Job: take a gearmotor's torque through the chassis wall of a pool robot and into its wheel.

Measure outward from the end of the motor shaft. The shaft is 8 mm, 7 across a flat that is 13 long, with an M4 thread in its end. A plain bush in the wall runs from 2.5 to 16.7 mm, its bore opening from 12.9 to 13.2. A cover plate with a 13.35 mm hole lies between 17 and 19. The wheel carries an internal ring of 63 teeth, module 1.5, 20 degrees, profile shift 0.3, from 22.7 to 30.7, where its web begins. The ring's axis is 36.75 mm from the shaft's. On the same axis the wheel carries a gear 48 mm across, which passes the pinion's teeth as the wheel slides on.

Rated torque is 0.6 N m at 150 rpm, peak 1 N m, both ways, in pool water. The motor's own bearing should not carry the tooth force. The wheel slides on last. We build 200,000 of these a year.

The axis distance gives 63 - 2 x 36.75 / 1.5 = 14 teeth. A shift of 0.3 avoids undercut and matches the ring. It makes the teeth 24.9 mm across, which leaves 36.75 - 12.45 - 24 = 0.3 mm for the wheel's 48 mm gear to pass. The hub's play in the bush can take up nearly all of that; the chamfer on the teeth then leads the gear past. Peak torque puts 95 N on the teeth; over the 6.8 mm in mesh that is about 38 MPa at the root if one tooth takes it all at its tip. Sharp root corners could double that to 76 MPa, and moulded acetal yields at about 65 in tension. So they have a radius of 0.4 mm, which leaves the notch to add about a third: some 51 MPa, which acetal stands for short peaks. The radius stays clear of the ring's teeth.

A 34 mm hub runs through the bush with 0.2 mm of play, so the bush takes the tooth force. Mid-mesh lies 9.4 mm beyond it, and the hollow hub sees about 5 MPa there. The socket on the shaft is drafted and can tilt slightly, which keeps that force off the motor.

The socket covers 12.5 mm of the flat. Borne evenly along it, peak torque would put about 34 MPa on its edge. But the draft leaves 0.13 mm open at the mouth, so the inner end bears most: about 90 MPa, the part's highest load and near acetal's limit in compression, about 100. Peaks may dent it there until the rest bears too, which costs up to 3 degrees of play each way. One M4 screw, reached through the hollow hub, clamps a 2.5 mm web against the shaft's end. The teeth are chamfered 1 mm at the outer end, where the ring slides on.

The part in CadQuery (millimetres):

```python
"""Drive pinion. Its long hub runs in a bush in the chassis wall, which takes the teeth's force; the drafted socket lets it tilt on the gearmotor's shaft. z = 0 is the teeth's inner end, 21.5 beyond the end of the motor shaft, and z points outward."""

import math
import cadquery as cq

WALL = 2.5
DRAFT, DEEP_DRAFT = 1, 0.6
WHEEL_X = 154
MODULE, BACKLASH, FACE_WIDTH, SHIFT = 1.5, 0.3, 8, 0.3
PINION_TEETH = 14
PINION_HUB_D = 12.4
TOOTH_LEAD = 1
ROOT_RADIUS = 0.4  # sharp corners could double the stress at the teeth's roots
MOTOR_X = 95.5
SHAFT_D, SHAFT_FLAT, SHAFT_LENGTH, FLAT_LENGTH = 8, 7, 38, 13


def slope(degrees):
    return math.tan(math.radians(degrees))


def polar(radius, degrees):
    return radius * math.cos(math.radians(degrees)), radius * math.sin(math.radians(degrees))


def post(d, root, tip, draft=DRAFT):
    """A drafted round along z, d across at its tip."""
    height = abs(tip - root)
    return cq.Solid.makeCone(d / 2 + height * slope(draft), d / 2, height, cq.Vector(0, 0, root), cq.Vector(0, 0, tip - root))


def gear(teeth, width, shift=0, play=BACKLASH / 2, radius=ROOT_RADIUS):
    """An involute spur gear with a tooth on +x; the radius rounds its root corners."""
    pitch, pressure = MODULE * teeth / 2, math.radians(20)
    base, tip, root = pitch * math.cos(pressure), pitch + MODULE * (1 + shift), pitch - MODULE * (1.25 - shift)
    involute = lambda angle: math.tan(angle) - angle
    thickness = MODULE * (math.pi / 2 + 2 * shift * math.tan(pressure)) - play
    half = lambda r: math.degrees(thickness / (2 * pitch) + involute(pressure) - involute(math.acos(min(base / r, 1))))
    middle = (base + tip) / 2
    outline = cq.Workplane("XY")
    for k in range(teeth):
        at = lambda r, way: polar(r, 360 * k / teeth + way * half(r))
        outline = outline.lineTo(*at(root, -1)) if k else outline.moveTo(*at(root, -1))
        outline = (
            outline.lineTo(*at(base, -1))
            .threePointArc(at(middle, -1), at(tip, -1))
            .lineTo(*at(tip, 1))
            .threePointArc(at(middle, 1), at(base, 1))
            .lineTo(*at(root, 1))
        )
    return (
        outline.close()
        .extrude(width)
        .edges("|Z")
        .filter(lambda e: math.hypot(e.Center().x, e.Center().y) < root + 0.01)
        .fillet(radius)
    )


def flatted(d, flat, z):
    """The outline of a round with one flat; flat is the size across."""
    x = flat - d / 2
    y = math.sqrt((d / 2) ** 2 - x**2)
    return (
        cq.Workplane("XY", origin=(0, 0, z))
        .moveTo(x, -y)
        .lineTo(x, y)
        .threePointArc((-d / 2, 0), (x, -y))
        .close()
        .val()
    )


def tooth_lead(tip, z, way):
    """What a chamfer takes off the ends of teeth that slide into mesh."""
    return (
        cq.Workplane("XZ")
        .polyline([(tip - TOOTH_LEAD, z), (tip + 1, z), (tip + 1, z + way * (TOOTH_LEAD + 1))])
        .close()
        .revolve(360, (0, 0), (0, 1))
    )


PINION_X, SHAFT_END = WHEEL_X + 1, MOTOR_X + SHAFT_LENGTH
PINION_FOOT = SHAFT_END - FLAT_LENGTH + 0.5

floor = SHAFT_END - PINION_X
growth = 2 * FLAT_LENGTH * slope(DEEP_DRAFT)
socket = cq.Solid.makeLoft([
    flatted(SHAFT_D, SHAFT_FLAT, floor),
    flatted(SHAFT_D + growth, SHAFT_FLAT + growth, floor - FLAT_LENGTH),
])

result = (
    gear(PINION_TEETH, FACE_WIDTH, SHIFT)
    .cut(tooth_lead(MODULE * (PINION_TEETH / 2 + 1 + SHIFT), FACE_WIDTH, -1))
    .union(post(PINION_HUB_D, 0, PINION_FOOT - PINION_X, DEEP_DRAFT))
    .cut(post(11, FACE_WIDTH, WALL))
    .cut(post(8.3, WALL, floor + WALL, DEEP_DRAFT))
    .cut(cq.Workplane("XY", origin=(0, 0, floor)).circle(4.3 / 2).extrude(WALL))
    .cut(socket)
)
```
